Needed: 3,000 a year of the part that makes a round, thin ball bearing oval and turns it inside a strain wave reducer. Depths run from the part's motor-side face, in mm.

- Bearing inner ring: Ø59 bore, Ø63.4 outside, depth 0 to 8.6. It must follow an oval 0.43 above and below its mean radius. Its radial clearance of 0.023 to 0.043 must shrink to 0.005 to 0.015 once fitted.
- Bearing cage: Ø65.9 to Ø73.1, ending at depth 9.5. It snaps in from behind and must not back out.
- Bearing outer ring: Ø75.8 inside, to depth 10.3.
- Motor shaft: Ø14, key 5 x 5. It centres the part and takes its thrust both ways: between a shoulder and an end screw, or by a customer's plate that holds the part by four M4 screws on a 36 circle.
- Screw heads on the slowly turning output begin at depth 21.5, outside Ø27.
- 2,000 r/min, 2.5 N m rated, about 12 N m in an emergency stop. Greased.

Any run-out between oval and bore goes straight into the gear mesh. So the blank is turned from tempered 42CrMo4 bar, then the oval is milled and the bore finished in one set-up. The keyway is broached afterwards.

The oval's mean diameter is 59.02 mm. That grips the bearing's inner ring and takes up part of its clearance. A grip of 0.02 mm alone would leave 0.003 to 0.023 mm, so cams and bearings are gauged and paired to land within 0.005 to 0.015 mm. A 0.5 mm taper at the front springs the round ring oval as it is pressed on.

The ring stops against a Ø62.4 shoulder. At 31.2 mm radius it stays just under the ring's edge on the short axis, at 31.27 mm. Behind it, a Ø69 flange starts at depth 10. It overlaps the cage by 1.5 mm, with 0.5 mm of axial play, and fits inside the outer ring.

A Ø25 hub lengthens the keyed bore to 20 mm and ends 1.5 mm before the screw heads. The M4 threads run through the 12 mm body.

CAD program (build123d, mm):

```python
"""Cam."""

import math
from build123d import *

M4 = (4, 0.7)
EDGE = 0.5  # chamfer on outer edges and lead-ins
FINE_EDGE = 0.3
DRILL_POINT = 140
WAVE = 0.43  # the oval stands this far above its mean radius on the long axis, and below it on the short axis
FLEX_BORE = 59
FLEX_INNER_W = 8.6
BALL_Z = FLEX_INNER_W / 2
CAGE_BACK = BALL_Z + 5.2
SHAFT_D = 14  # H7
KEY_W = 5  # JS9, DIN 6885 key 5 x 5
KEY_DEPTH = 2.3
CAM_HOLES = 4
CAM_PCD = 36
CAM_THREAD = M4
CAM_FIT = 0.02  # m6 on the oval's mean diameter; swells the inner race within the bearing's clearance, so the balls run without preload
CAM_SHOULDER_D = 62.4
CAM_GUARD_D = 69  # flange that keeps the cage in
CAM_GUARD_Z = CAGE_BACK + 0.5
CAM_W = 12
HUB_D = 25
HUB_END = 20


def polar(radius, angle):
    return radius * math.cos(math.radians(angle)), radius * math.sin(math.radians(angle))


def circle_angles(count, start=0):
    return [start + 360 * i / count for i in range(count)]


def oval(mean_d):
    """Half axes of a wave on a mean diameter; the long axis lies along X."""
    return mean_d / 2 + WAVE, mean_d / 2 - WAVE


def corners(sketch, *points):
    """The vertices of a section that lie at the given (radius, z) points."""
    return [v for v in sketch.vertices() if any(math.dist((v.X, v.Y), p) < 1e-4 for p in points)]


def drill_circle(z, toward, pcd, angles, d, depth, sink=0.0, far_sink=0.0, tap_drill=None):
    """Holes on a circle, from the face at z toward +Z (1) or -Z (-1).
    sink, far_sink: chamfers at the mouth and at a through hole's far end. tap_drill: (diameter, depth) under a blind thread."""
    section = [(0, 0), (d / 2 + sink, 0), (d / 2, sink)] if sink else [(0, 0), (d / 2, 0)]
    section += [(d / 2, depth - far_sink), (d / 2 + far_sink, depth)] if far_sink else [(d / 2, depth)]
    if tap_drill:
        drill_r, drill_depth = tap_drill[0] / 2, tap_drill[1]
        section += [(drill_r, depth), (drill_r, drill_depth), (0, drill_depth + drill_r / math.tan(math.radians(DRILL_POINT / 2)))]
    else:
        section += [(0, depth)]
    with BuildPart(mode=Mode.PRIVATE) as hole:
        with BuildSketch(Plane.XZ):
            Polygon(*[(r, z + toward * h) for r, h in section][::toward], align=None)
        revolve(axis=Axis.Z)
    with Locations(*[polar(pcd / 2, a) for a in angles]):
        add(hole.part, mode=Mode.SUBTRACT)


CAM_ANGLES = circle_angles(CAM_HOLES)

shoulder, guard, hub, bore = CAM_SHOULDER_D / 2, CAM_GUARD_D / 2, HUB_D / 2, SHAFT_D / 2
with BuildPart() as cam:
    for z, lead_in in ((0, EDGE), (EDGE, 0), (FLEX_INNER_W, 0)):
        with BuildSketch(Plane.XY.offset(z)):
            Ellipse(*oval(FLEX_BORE + CAM_FIT - 2 * lead_in))
    loft(ruled=True)
    with BuildSketch(Plane.XZ) as section:
        Polygon((0, FLEX_INNER_W), (shoulder, FLEX_INNER_W), (shoulder, CAM_GUARD_Z), (guard, CAM_GUARD_Z), (guard, CAM_W),
                (hub, CAM_W), (hub, HUB_END), (0, HUB_END), align=None)
        chamfer(corners(section, (guard, CAM_W), (hub, HUB_END)), EDGE)
    revolve(axis=Axis.Z)
    with Locations(Plane.XY.reverse()):
        CounterSinkHole(bore, bore + FINE_EDGE, HUB_END, counter_sink_angle=90)
    drill_circle(0, 1, CAM_PCD, CAM_ANGLES, CAM_THREAD[0], CAM_W, EDGE)
    with BuildSketch():
        Rectangle(KEY_W, bore + KEY_DEPTH, align=(Align.CENTER, Align.MIN))
    extrude(amount=HUB_END, mode=Mode.SUBTRACT)

result = cam.part
```
